- Below a burette, catch titrant that leaks past the piston and lead it away from the drive.
- Datum: the 4 mm plate on which the part stands. It has a 13 mm hole on the axis and a 5 mm hole 15.7 mm off the axis.
- A 12 mm rod moves up and down on the axis.
- Drips fall from an edge 17.2 mm in diameter, 39 mm above the datum.
- Round the part is a bore of 42.1 mm. Room above ends at 39 mm.
- A hose with a 4 mm bore leads away from the 5 mm hole, starting 1 mm under the plate.
- If the drain clogs, a full 10 mL filling must still be held.
- Acids, alkalis, silver nitrate, ethanol. 1,500 a year.

I make this a ring-shaped trough with a chimney for the rod. Polypropylene stands the titrants, and one moulding gives trough, chimney and spout without a joint.

The outer wall rises 38 mm, just under the burette. The chimney is 30 mm high and 15.4 mm across at its top, so drips from the 17.2 mm edge fall outside it. Up to the chimney's rim the trough holds about 938 mm² x 28 mm = 26 mL, more than two fillings.

The spout, 4.5 mm at its root, goes down through the plate and reaches 14 mm below the datum, where the hose pushes on. The trough's walls, 1.3 to 2 mm thick, taper towards their rims so that the core draws.

One path stays open. The chimney clears the rod by 0.1 mm at the foot and 0.4 mm at the top, so liquid that clings to the rod itself can creep through. A wiper would stop it but would add friction.

The model, in CadQuery:

```python
"""Drip collar."""

from math import radians, tan
import cadquery as cq

DRAIN = (-8, 13.5)


def turned(profile):
    """A body of revolution from (r, z) points."""
    return cq.Workplane("XZ").polyline(profile).close().revolve(360, (0, 0, 0), (0, 1, 0))


def cone(r, z0, z1, draft=0.0):
    """Radius r at z0, narrowing toward z1 by the draft."""
    return turned([(0, z0), (r, z0), (r - abs(z1 - z0) * tan(radians(draft)), z1), (0, z1)])


collar = (
    turned([(6.1, 0), (20.4, 0), (20.85, 38), (19.5, 38), (18.7, 1.8), (8.1, 1.8), (7.7, 30), (6.4, 30)])
    .union(cone(2.25, 0, -14, 0.5).translate((*DRAIN, 0)))
    .cut(cone(1.3, 2, -14, 0.5).translate((*DRAIN, 0)))
)

result = collar
```
